This part stands on the worktop and holds a boiled egg, 42 to 46 mm across and 55 to 62 mm long, while wires on two hinged frames cut down through it; 100,000 are needed a year, for food use and 70 °C dishwashing. From a datum on the table under the centre of the frames' openings (x along the hinge, y forward, z up), the frames turn on 3 mm pins at y = −67.5, z = 12.5, with room for this part's hinge at |x| = 23.05 to 26.35, and the upper frame's rear end sweeps the space behind y = −58 down to about z = 3. The lower frame rests at z = 6 round an opening of 31.7 mm radius; nine 0.3 mm wires along y, 5 mm apart from x = −20 to 20, close to z = 11.4, three more cross at the centre at 30°, 90° and 150° to x and close to z = 7.2, and the loads are 37 N down on the egg and 25 N sideways at each pin.

Every wire needs a way through the egg's support, so the support becomes a ribbed cradle. Ten ribs leave nine gaps, 3 mm wide at the foot. Two 5.2 mm diagonal slots take the slanting wires, which also move forward as they swing down.

The hollow's lowest point is at z = 13.2, so the slicing wires end 1.5 mm below the egg. A collar up to z = 10.6 ties the ribs together, 0.8 mm under those wires. The ribs rise toward the front, where the swinging wires push the egg.

I mould it in ABS, open underneath, with 1.5 mm plate walls and drafted gaps that steel blades can form. The lugs are 3 mm thick with 3.15 mm bores. Their arms reach 10 mm behind the plate, where 25 N sideways would give 25 × 10 / (5.5 × 3² / 6) = 30 MPa, so a 2.5 mm thick gusset braces each, below the upper frame's sweep.

The part in build123d (millimetres):

```python
"""Base."""

from math import cos, radians, sin, tan
from build123d import *

FRONT_R, SIDE_ANGLE, REAR_Y, CORNER_R = 56.5, 15, -74, 10
PLATE_REAR_Y, PLATE_CORNER_R, EDGE_R = -57.5, 1, 0.4   # the plate ends clear of the upper frame's rear end
BASE_TOP = 6
TOP = 21
DRAFT, RIB_DRAFT, SHUT_DRAFT = 1, 0.6, 3
WALL, ROOT_R, WEB, WEBS, WEB_RISE = 1.5, 0.6, 1.2, 12, 1   # walls, and the radial webs under the plate
ARM_WEB_L = 21                                         # webs that carry the hinge arms on into the plate
FINGER_R, FINGER_STEP, FINGER_BLEND = 20, 3, 4         # finger recess at the front, two steps deep
HINGE_Y, HINGE_Z = -67.5, 12.5
LUG_X = 24.7
LUG_T = 3
LUG_FRONT_Y, LUG_R, LUG_LEAN = -62, 4, 2
GUSSET, GUSSET_T = 7.5, 2.5                            # braces each lug sideways, below the upper frame's swing
BORE_D = 3.15
SPANS, PITCH, GAP = 9, 5, 3
SPAN_X = [(i - SPANS // 2) * PITCH for i in range(SPANS)]
STAR_ANGLE, STAR_SLOT = 30, 5.2                        # diagonal slots, from the hinge's direction
CRADLE_R, CRADLE_Z, CRADLE_TILT, CRADLE_EDGE_R = 29, 28.7, 13.5, 1.5
LEAD_H, LEAD_ANGLE = 1.5, 18                           # the ribs' bevelled tops lead the wires in
POST_Z, POST_TAPER, POST_R = 24, 3, 0.6                # the small posts between the last gaps and the diagonal slots
POST_GAP, POST_SLOT, POST_W, POST_L = 1.1, 1.6, 5.3, 8   # their feet: room to the two wires, and the sides along these
BOWL_Y, BOWL_Z, BOWL_R, BOWL_HALF = -1.3, 34.7, 21.5, 27
LEG, SHELL = 1.8, 2.2                                  # depth of the ribs in their rear legs and under the egg
FRONT_LEG, PEAK = 4, 4                                 # and in their tall front legs and peaks
COLLAR_R, COLLAR_Z = 22.5, 10.6                        # a collar ties the legs together below the slicing wires
COVER_INSET = 0.3
CLEAR = 40                                             # a height above everything
UP = (Align.CENTER, Align.CENTER, Align.MIN)


def polar(r, angle, z=0):
    return Vector(r * cos(radians(angle)), r * sin(radians(angle)), z)


def outline(inset, rear_y=REAR_Y, corner_r=CORNER_R, finger=0):
    """Round in front, tapering to a straight hinge end."""
    r, y = FRONT_R - inset, rear_y + inset
    side = polar(r, -SIDE_ANGLE)
    x = side.X - (side.Y - y) * tan(radians(SIDE_ANGLE))
    with BuildSketch() as plan:
        with BuildLine():
            ThreePointArc((side.X, side.Y), (0, r), (-side.X, side.Y))
            FilletPolyline((-side.X, side.Y), (-x, y), (x, y), (side.X, side.Y), radius=corner_r - inset)
        make_face()
        if finger:
            with Locations((0, FRONT_R + FINGER_R - finger)):
                Circle(FINGER_R + inset, mode=Mode.SUBTRACT)
            fillet(plan.vertices().filter_by(lambda v: v.Y > 0), FINGER_BLEND)
    return plan.sketch


def plate(z0, z1, inset, finger, edge_r):
    """The plate's form, or that of the room inside it."""
    with BuildPart() as part:
        with BuildSketch(Plane.XY.offset(z0)):
            add(outline(inset, PLATE_REAR_Y, PLATE_CORNER_R + inset, finger))
        extrude(amount=z1 - z0, taper=DRAFT)
        fillet(part.edges().group_by(Axis.Z)[-1], edge_r)
    return part.part


def bar(length, width, z0, z1, taper):
    """A drafted bar along x, of this width at z0."""
    with BuildPart() as part:
        with BuildSketch(Plane.XY.offset(z0)):
            Rectangle(length, width)
        extrude(amount=z1 - z0, taper=taper)
    return part.part


def turned(*points):
    """A section of (radius, height) points, revolved about the cradle's axis."""
    with BuildPart() as part:
        with BuildSketch(Plane.XZ):
            Polygon(*points, align=None)
        revolve(axis=Axis.Z)
    return part.part


def hinge_bore(d, x0, x1):
    """A bore on the hinge axis, on both sides."""
    with BuildPart() as part:
        with BuildSketch(Plane.YZ.offset(x0)):
            with Locations((HINGE_Y, HINGE_Z)):
                Circle(d / 2)
        extrude(amount=x1 - x0)
        mirror(about=Plane.YZ)
    return part.part


def hinge_lugs(x, z0, z1):
    """Two upright lugs with drafted cheeks, on arms that run into their plate."""
    rear = REAR_Y + COVER_INSET
    with BuildPart() as part:
        with BuildSketch(Plane.YZ):
            with BuildLine():
                FilletPolyline((PLATE_REAR_Y + 1, z0), (rear - (TOP - z0) * tan(radians(LUG_LEAN)), z0), (rear, TOP), (LUG_FRONT_Y, TOP),
                               (LUG_FRONT_Y + 0.3, z1 - 0.5), (PLATE_REAR_Y + 1, z1 - 0.5), radius=[0, 0, LUG_R, LUG_R, 1, 0], close=True)
            make_face()
        extrude(amount=LUG_T, both=True)
        add(bar(4 * FRONT_R, LUG_T, z0, TOP + 1, RIB_DRAFT).rotate(Axis.Z, 90), mode=Mode.INTERSECT)
        fillet(part.edges().filter_by(lambda edge: abs(edge.center().X) > 1 and edge.center().Z > z0 + 1 and edge.center().Y < PLATE_REAR_Y), EDGE_R)
    return [Pos(side * x, 0) * part.part for side in (-1, 1)]


def webs(r0, z0, z1, *arms):
    """Radial webs, and straight ones toward the hinge at these distances from the middle"""
    with BuildPart() as part:
        with PolarLocations(r0 + FRONT_R / 2, WEBS):
            add(bar(FRONT_R, WEB, z0, z1, -RIB_DRAFT))
        for x in arms:
            with Locations((-x, PLATE_REAR_Y), (x, PLATE_REAR_Y)):
                add(bar(2 * ARM_WEB_L, WEB, z0, z1, -RIB_DRAFT), rotation=(0, 0, 90))
    return part.part


def cradle(wall=0, floor=0, drop=0):
    """A cone with a top that rises toward the front, dished for the egg; with thicknesses, the room inside it."""
    with BuildPart() as part:
        foot = CRADLE_R - wall + BASE_TOP * tan(radians(SHUT_DRAFT))
        Cone(foot, foot - CLEAR * tan(radians(SHUT_DRAFT)), CLEAR, align=UP)
        split(bisect_by=Plane.XY.offset(CRADLE_Z - drop).rotated((CRADLE_TILT, 0, 0)), keep=Keep.BOTTOM)
        if wall:
            with Locations((0, LEG - FRONT_LEG)):
                Cone(foot, foot - CLEAR * tan(radians(SHUT_DRAFT)), CLEAR, align=UP, mode=Mode.INTERSECT)
        else:
            fillet(part.faces().sort_by(Axis.Z)[-1].edges(), CRADLE_EDGE_R)
        with BuildSketch(Plane.XZ.offset(-BOWL_Y).shift_origin((0, BOWL_Y, BOWL_Z))):
            Ellipse(BOWL_HALF + floor, BOWL_R + floor)
            split(bisect_by=Plane.XZ, keep=Keep.BOTTOM)
        revolve(axis=Axis((0, BOWL_Y, BOWL_Z), (1, 0, 0)), mode=Mode.SUBTRACT)
    return part.part


def corner_posts():
    """Four blunt three-sided posts, which taper from broad feet."""
    x = SPAN_X[-1] + POST_GAP
    corner = Vector(x, x * tan(radians(STAR_ANGLE)) + POST_SLOT / cos(radians(STAR_ANGLE)))
    with BuildPart() as part:
        with BuildSketch(Plane.XY.offset(BASE_TOP)):
            Polygon(corner, corner + polar(POST_W, STAR_ANGLE), corner + (0, POST_L), align=None)
        extrude(amount=POST_Z - BASE_TOP, taper=POST_TAPER)
        fillet(part.edges().filter_by(lambda edge: edge.center().Z > BASE_TOP + 1), POST_R)
        mirror(about=Plane.YZ)
        mirror(about=Plane.XZ)
    return part.part


def base_outside():
    """Plate, lugs, and the cradle with a gap for every span."""
    lead_in = Location((0, 0, CRADLE_Z), (CRADLE_TILT, 0, 90)) * bar(3 * CRADLE_R, GAP, -LEAD_H, LEAD_H, -LEAD_ANGLE)
    gap = bar(3 * CRADLE_R, GAP, BASE_TOP, CLEAR, -RIB_DRAFT).rotate(Axis.Z, 90) + lead_in
    with BuildPart() as gaps:
        with Locations(*[(x, 0) for x in SPAN_X if x]):
            add(gap)
        add(turned((COLLAR_R, 0), (FRONT_R, 0), (FRONT_R, COLLAR_Z), (COLLAR_R + 0.2, COLLAR_Z)), mode=Mode.SUBTRACT)
        add(gap)  # the middle one also takes a wire of the lower frame, and goes through the collar
    with BuildPart() as ribs:
        add(cradle())
        add(gaps.part, mode=Mode.SUBTRACT)
        for angle in (-STAR_ANGLE, STAR_ANGLE):
            add(bar(3 * CRADLE_R, STAR_SLOT, BASE_TOP, CLEAR, -RIB_DRAFT), rotation=(0, 0, angle), mode=Mode.SUBTRACT)
        with Locations(*[(side * (SPAN_X[-1] + PITCH / 2), end * SPAN_X[-1], COLLAR_Z) for side in (-1, 1) for end in (-1, 1)]):
            Box(PITCH, 2 * PITCH + 2, CLEAR, align=UP, mode=Mode.SUBTRACT)
    with BuildPart() as part:
        add(plate(0, BASE_TOP, 0, 2 * FINGER_STEP, EDGE_R))
        add([ribs.part, corner_posts()])
        add(hinge_lugs(LUG_X, 0, BASE_TOP))
        with BuildSketch():
            x, y, reach = LUG_X - LUG_T / 2 + 1, PLATE_REAR_Y + 1, GUSSET + 2
            Polygon((x, y), (x - reach, y), (x, y - reach), align=None)
            mirror(about=Plane.YZ)
        extrude(amount=GUSSET_T, dir=(0, 0, 1), taper=DRAFT)
    return part.part


def base_hollow():
    """The room under the plate and the cradle; crossed bars carry the ribs' cut ends."""
    skin = BASE_TOP - WALL
    with BuildPart() as part:
        add(plate(0, skin, WALL, 2 * FINGER_STEP, ROOT_R))
        Cone(CRADLE_R, CRADLE_R + 0.1, skin, align=UP, mode=Mode.SUBTRACT)
        add(webs(CRADLE_R - 1, WEB_RISE, BASE_TOP, LUG_X, LUG_X - GUSSET), mode=Mode.SUBTRACT)
        Cone(CRADLE_R - WALL + 0.1, CRADLE_R - WALL, skin, align=UP)
        add(cradle(LEG, SHELL, PEAK))
        for angle in (-STAR_ANGLE, STAR_ANGLE):
            add(bar(2 * CRADLE_R - 2, STAR_SLOT + 2 * WALL, skin, CLEAR, -SHUT_DRAFT), rotation=(0, 0, angle), mode=Mode.SUBTRACT)
            add(bar(2 * CRADLE_R - 2, WEB, 0, BASE_TOP, -DRAFT), rotation=(0, 0, angle), mode=Mode.SUBTRACT)
    return part.part


with BuildPart() as part:
    add(base_outside())
    add(base_hollow(), mode=Mode.SUBTRACT)
    add(hinge_bore(BORE_D, LUG_X - LUG_T, LUG_X + LUG_T), mode=Mode.SUBTRACT)

result = part.part
```
